This part closes the electrics tray of a bottle tester and carries the test frame (15 kg) and the guard (17 kg). The pressing force stays inside the frame. A push of 86 N may come at the guard's top, 900 mm up.

Origin under the test head, y backwards:
- Tray: x ±250, y -150 to 170; M4 threads at x ±135 and ±220, y -137.5 and 157.5.
- Test frame: M6 screws at (±113, ±77).
- Guard bars: M5 screws at (±234, -30), (±234, 50), (65, 150), (145, 150). The rear wall stands on y 158 to 166.
- Hatch: glides 5.8 mm thick run along y = -127, between x = -227 and 73, and reach 3 mm below the top face. Its stop takes M5 screws at (96, -119) and (114, -119).
- Grommets for 25 mm holes at (40, 120), (180, 125), (219, -86).
- Earth screw, M4, at (-234, -50).

Splinters and spilt liquid are swept off. 12 a year.

A flat plate does all of this: 500 × 320 × 10 mm aluminium, milled from above on a vacuum table. The weight alone would allow a thinner one. Ten millimetres gives the M6 screws 1.7 diameters of thread in the plate itself, so no nuts are needed underneath, where the electrics are.

The hatch's track is a groove 6.2 mm wide and 3 mm deep, which guides the 5.8 mm glides with 0.4 mm of play. It ends at x = 77 and runs out through the left edge, so splinters can be swept out instead of packing under a glide.

The eight tray screws are countersunk. Those at the back lie partly under the rear wall, which could not stand on raised heads, and the brush passes over the rest. Cables leave only by the three 25 mm grommet holes. The corners have a 1 mm radius for the hand.

CAD program (CadQuery, mm):

```python
"""Deck."""

import cadquery as cq

CLEAR = {3: 3.4, 4: 4.5, 5: 5.5, 6: 6.6, 8: 9}
SUNK_D = {4: 9, 5: 11.2}  # ISO 10642 heads
WIDTH, FRONT, BACK = 500, -150, 170
DECK_T, DECK_R = 10, 1  # DECK_R rounds its corners for the hand
DECK_SCREWS = [(x, y) for x in (-220, -135, 135, 220) for y in (FRONT + 12.5, BACK - 12.5)]
GROMMET_HOLE = 25
GROMMETS = [(40, 120), (180, 125), (219, -86)]
DECK_EARTH = (-234, -50)
PROFILE = 30
SLOT_W = 6.2
PANE = 8
INNER = WIDTH / 2 - PANE
REAR_Y = 158  # inner face of the rear wall
BAR = 16
BAR_Y = 10
BAR_DOWN = 40
REAR_BAR_X = 105  # middle of the guard bar at the rear wall
RAIL_Y = FRONT + PANE + PROFILE / 2
PANEL_Y = RAIL_Y + PROFILE / 2
HATCH_W = 176
GROOVE_DEEP, GROOVE_XS = 3, (-254, 77)  # open at the left, to be swept out
BUFFER_L = 34
BUFFER_W = 12
BUFFER_SCREW = 9
BUFFER_AT = ((HATCH_W + BUFFER_L) / 2, PANEL_Y - 1 - BUFFER_W / 2)
BEARER_Y = 77
BEARER_SCREW = 113


def corners(x, y):
    return [(-x, -y), (x, -y), (x, y), (-x, y)]


def shifted(points, by):
    return [(x + by[0], y + by[1]) for x, y in points]


def pair(half, centre=(0, 0)):
    return shifted([(-half, 0), (half, 0)], centre)


BUFFER_SCREWS = pair(BUFFER_SCREW, BUFFER_AT)
BEARER_SCREWS = corners(BEARER_SCREW, BEARER_Y)
BAR_SCREWS = shifted(corners(INNER - BAR / 2, BAR_DOWN), (0, BAR_Y)) + pair(BAR_DOWN, (REAR_BAR_X, REAR_Y - BAR / 2))

deck = (
    cq.Workplane("XY")
    .moveTo(0, (FRONT + BACK) / 2)
    .rect(WIDTH, BACK - FRONT)
    .extrude(-DECK_T)
    .edges("|Z")
    .fillet(DECK_R)
    .pushPoints(DECK_SCREWS)
    .cskHole(CLEAR[4], SUNK_D[4], 90)
)
for d, points in ((4, [DECK_EARTH]), (5, BAR_SCREWS + BUFFER_SCREWS), (6, BEARER_SCREWS)):
    deck = deck.pushPoints(points).hole(d)
deck = deck.pushPoints(GROMMETS).hole(GROMMET_HOLE)

# the hatch's lower track
deck = (
    deck.moveTo(sum(GROOVE_XS) / 2, RAIL_Y)
    .slot2D(GROOVE_XS[1] - GROOVE_XS[0], SLOT_W)
    .cutBlind(-GROOVE_DEEP)
)

result = deck
```
